Each nose pad of a pair of glasses hangs from the bridge on one of these. An optician bends it to fit the wearer, perhaps several times.

Datum: the floor of a blind socket in the bridge's back, 1.2 across; y runs back along its axis.

- The socket's mouth is up to 1.3 behind the floor.
- The pad's box has a socket of the same width, 1.4 deep. Its floor lies 3.2 behind and 11.3 below the datum. The arm must enter it pointing down and 5 degrees forward.
- Both ends are brazed and stand on the socket floors.
- On each side of the nose, the plane through both sockets leans 16 degrees outward at the bottom. "Down" and "below" are taken along this plane.
- The pad's screw is 12.8 below the datum and carries 0.15 N in wear.
- Skin and sweat; gold in colour. 200,000 a year, for left and right together.

Pliers will bend this piece again, so it is ductile wire: 316 stainless, 1.1 in diameter, gold plated. That leaves 0.05 all round in the 1.2 sockets for braze. Strength is no issue: 0.15 N at 12.8 mm gives 1.9 N mm, or 15 MPa.

The wire runs straight back for 1.4, enough to leave the bridge's socket, then turns down through 85 degrees. A straight of 8.3 gives the drop. A last bend of 10 degrees points it 5 degrees forward, and a final 1.7 fills the 1.4 socket with a little to spare.

Both bends have a centreline radius of 1.2, slightly more than the wire's diameter, and lie in one plane. The 16 degree lean comes from turning the arm in its round socket before brazing, so the same part serves left and right.

The part in FreeCAD (millimetres):

```python
"""Pad arm."""

import math

import FreeCAD as App
import Part
from FreeCAD import Vector

ARM_D = 1.1
ARM_R = 1.2
ARM_FEEDS, ARM_BENDS = (1.4, 8.3, 1.7), (85, 10)


def polar(length, angle):
    """Vector in the YZ plane, its angle in degrees from +Y towards +Z."""
    angle = math.radians(angle)
    return Vector(0, length * math.cos(angle), length * math.sin(angle))


def arm_path():
    """From the floor of its socket: back, down, and a little forward again."""
    edges, point, heading = [], Vector(0, 0, 0), 0
    for feed, bend in zip(ARM_FEEDS, (*ARM_BENDS, 0)):
        end = point + polar(feed, heading)
        edges.append(Part.LineSegment(point, end).toShape())
        point = end
        if bend:
            half_chord = 2 * ARM_R * math.sin(math.radians(bend / 4))
            chord = 2 * ARM_R * math.sin(math.radians(bend / 2))
            middle = point + polar(half_chord, heading - bend / 4)
            end = point + polar(chord, heading - bend / 2)
            edges.append(Part.Arc(point, middle, end).toShape())
            point = end
            heading -= bend
    return Part.Wire(edges)


profile = Part.Wire(Part.Circle(Vector(0, 0, 0), Vector(0, 1, 0), ARM_D / 2).toShape())
result = arm_path().makePipeShell([profile], True, False)
Part.show(result)
```
